- Fixed roller track on one side of a miniature slide; 2,400 a year, two in each slide.
- Datum: the corner of a 90 degree V seat in an aluminium housing, and the face of the rear retaining screw's head.
- The part lies in the V. Its two running faces are parallel to the seat's faces and 2.54 mm from them.
- Two rows of eight rollers, 1.59 mm in diameter and 1.4 long, run on those faces. Roller middles stand 0.83 mm up from the inner corner and travel between 9.5 and 33.4 mm from the datum screw.
- Worst load: 65 N on each roller, about 1,550 MPa of contact pressure.
- Screw heads 35.5 mm apart close the seat, and must tighten on the housing.
- It is pushed in from one end; a roller cage then slides over it.

With the running faces 2.54 mm from the seat, the simplest section is a square bar standing on its corner. All four sides are then alike, and it can go in any way round.

Contact pressure of 1,550 MPa rules out soft steel. I saw drawn O1 tool steel bar to length, chamfer it, harden it to about 60 HRC and grind it on all faces, since any error in the section goes straight into the guide's fit.

The length is 35.3 mm. That leaves 0.2 mm between the screw heads, so they seat on the housing and not on the bar, and the rollers still stay on the track by more than 1 mm.

The long edges have 0.15 mm chamfers, which keep the outer corner off the root of the V. Chamfers of 0.3 mm at both ends lead the bar into its seat and the cage onto the bar.

The model, in OpenSCAD:

```openscad
// Large way.
//
// Drawn flat, with y along the bar from the rear screw; in the slide it is turned 45 degrees about y.
// Its origin is the bar's middle, 1.8 mm from the seat's corner and 17.75 mm from the rear screw's head.

$fn = 96;

eps = 0.01;

LEAD_IN = 0.3;  // chamfer at the bar's ends
BODY_L = 38.1;
// the large ways: square bars that stand on a corner
WAY_A = 2.54;
WAY_CHAMFER = 0.15;
WAY_Y = 1.3;
WAY_END_PLAY = 0.2;  // so that the screw heads seat on aluminium and not on the bar
WAY_L = BODY_L - 2 * WAY_Y - WAY_END_PLAY;

// square bar with chamfered ends
module bar() {
    hull() {
        cube([WAY_A, WAY_L - 2 * LEAD_IN, WAY_A], center = true);
        cube([WAY_A - 2 * LEAD_IN, WAY_L, WAY_A - 2 * LEAD_IN], center = true);
    }
}

// square bar on its corner, whose flats chamfer the long edges
module long_chamfers() {
    across = sqrt(2) * (WAY_A - WAY_CHAMFER);
    rotate([0, 45, 0])
        cube([across, WAY_L + 2 * eps, across], center = true);
}

module way() {
    intersection() {
        bar();
        long_chamfers();
    }
}

way();
```
